This part joins a folding landing leg to its hinge. Datum: the hinge axis y, with the leg running down along -z. The fixed bracket has a blade 10 mm thick and 18.5 in radius. Its heels end the swing against a flat floor 19.5 below the axis. A shoulder screw, 5.96 mm across with a 20 mm shoulder, is the hinge pin.

A latch pin crosses parallel to it, 16 below. It is 6 mm round with flats 4.94 apart that face x, and must slide 6 mm further down to release. A spring, 6 across and 19 long as fitted, pushes it up from below. The leg is a 25 mm carbon tube with an M3 cross hole along y, 17 from its top end. In a hard landing 1.85 kN acts upward at the foot, 325 mm down a leg that leans 18°. We build 240 a year.

The landing load has a lever of 325 x sin 18° = 100 mm, so the latch pin sees 1,850 x 100 / 16 = 11.6 kN. The two ears share it on about 33 mm², near 350 MPa. That is above the yield of 6061, so I use 7075.

Most of the part is round. I turn it from 30 mm bar and then mill the fork. The slot is 10.2 wide for the blade and the ears are 20 across, to suit the screw's shoulder. A cross slot 5 mm wide guides the pin's flats, and its lower end stops the pin after 6 mm.

Below the fork's floor a 6.5 mm bore holds the spring, with its seat 38 below the hinge. The tube is bonded 31 mm deep in a 25.1 bore. An M3 bolt backs up the bond, on two spot faces that give its head and nut a flat seat.

The model, in CadQuery:

```python
"""Leg socket."""

import cadquery as cq

CLEAR = {2.5: 2.9, 3: 3.4}
LEAD_IN = 0.5  # chamfer at the mouth of a bore
BLADE_R = 18.5
FORK_D, FORK_FLATS, FORK_R, FORK_SLOT, FORK_FLOOR, FORK_SHOULDER = 30, 20, 10, 10.2, BLADE_R + 1, 27
LEG_SEAT, FORK_L, FORK_BORE, LEG_BOLT_Z = 41, 72, 25.1, 58
LEG_PIVOT_D = 6
LEG_FACE_D, LEG_FACE_Y = 10, 14.5  # spot faces of the leg bolt
LATCH_D = 6
LATCH_R = 16
LATCH_TRAVEL = 6
LATCH_SLOT = 5
LATCH_CORNER = 1.6
LATCH_SLOT_Z = (LATCH_D / 2 + 0.5 - LATCH_R, -LATCH_D / 2 - LATCH_R - LATCH_TRAVEL)
SPRING_SEAT = 38
SPRING_BORE = 6.5
LOW = (True, True, False)


def turned(profile):
    """The round piece with the half section (radius, z)."""
    return cq.Workplane("XZ").polyline(profile).close().revolve(360, (0, 0, 0), (0, 1, 0))


def latch_slot(depth):
    return (
        cq.Workplane("XZ", origin=(0, 0, sum(LATCH_SLOT_Z) / 2))
        .rect(LATCH_SLOT, LATCH_SLOT_Z[0] - LATCH_SLOT_Z[1])
        .extrude(depth, both=True)
        .edges("|Y")
        .fillet(LATCH_CORNER)
    )


r, bore = FORK_D / 2, FORK_BORE / 2
socket = turned([(0, FORK_R), (r, FORK_R), (r, 0.5 - FORK_L), (r - 0.5, -FORK_L), (bore + LEAD_IN, -FORK_L), (bore, LEAD_IN - FORK_L), (bore, -LEG_SEAT), (0, -LEG_SEAT)])

# rounded fork end
fork_end = (
    cq.Workplane("XZ", origin=(0, 0, -FORK_FLOOR))
    .slot2D(2 * (FORK_FLOOR + FORK_R), 2 * FORK_R, 90)
    .extrude(FORK_D, both=True)
)
socket = socket.cut(
    cq.Workplane(origin=(0, 0, -FORK_FLOOR)).box(2 * FORK_D, FORK_D, FORK_D, centered=LOW).cut(fork_end)
)

# flats, fork slot and spring bore
socket = socket.cut(
    cq.Workplane(origin=(0, 0, -FORK_SHOULDER))
    .pushPoints([(0, s * (FORK_FLATS / 2 + r)) for s in (1, -1)])
    .box(FORK_D, FORK_D, FORK_L, centered=LOW)
)
socket = socket.cut(cq.Workplane(origin=(0, 0, -FORK_FLOOR)).box(FORK_D, FORK_SLOT, FORK_D, centered=LOW))
socket = socket.cut(
    cq.Workplane(origin=(0, 0, -SPRING_SEAT)).circle(SPRING_BORE / 2).extrude(SPRING_SEAT - FORK_FLOOR)
)

# pivot, latch slot and leg bolt
socket = socket.cut(cq.Workplane("XZ").circle(LEG_PIVOT_D / 2).extrude(r, both=True))
socket = socket.cut(latch_slot(r))
socket = socket.cut(
    cq.Workplane("XZ", origin=(0, 0, -LEG_BOLT_Z)).circle(CLEAR[3] / 2).extrude(r, both=True)
)
for s in (1, -1):
    socket = socket.cut(
        cq.Workplane("XZ", origin=(0, s * LEG_FACE_Y, -LEG_BOLT_Z)).circle(LEG_FACE_D / 2).extrude(-s * r)
    )

result = socket
```
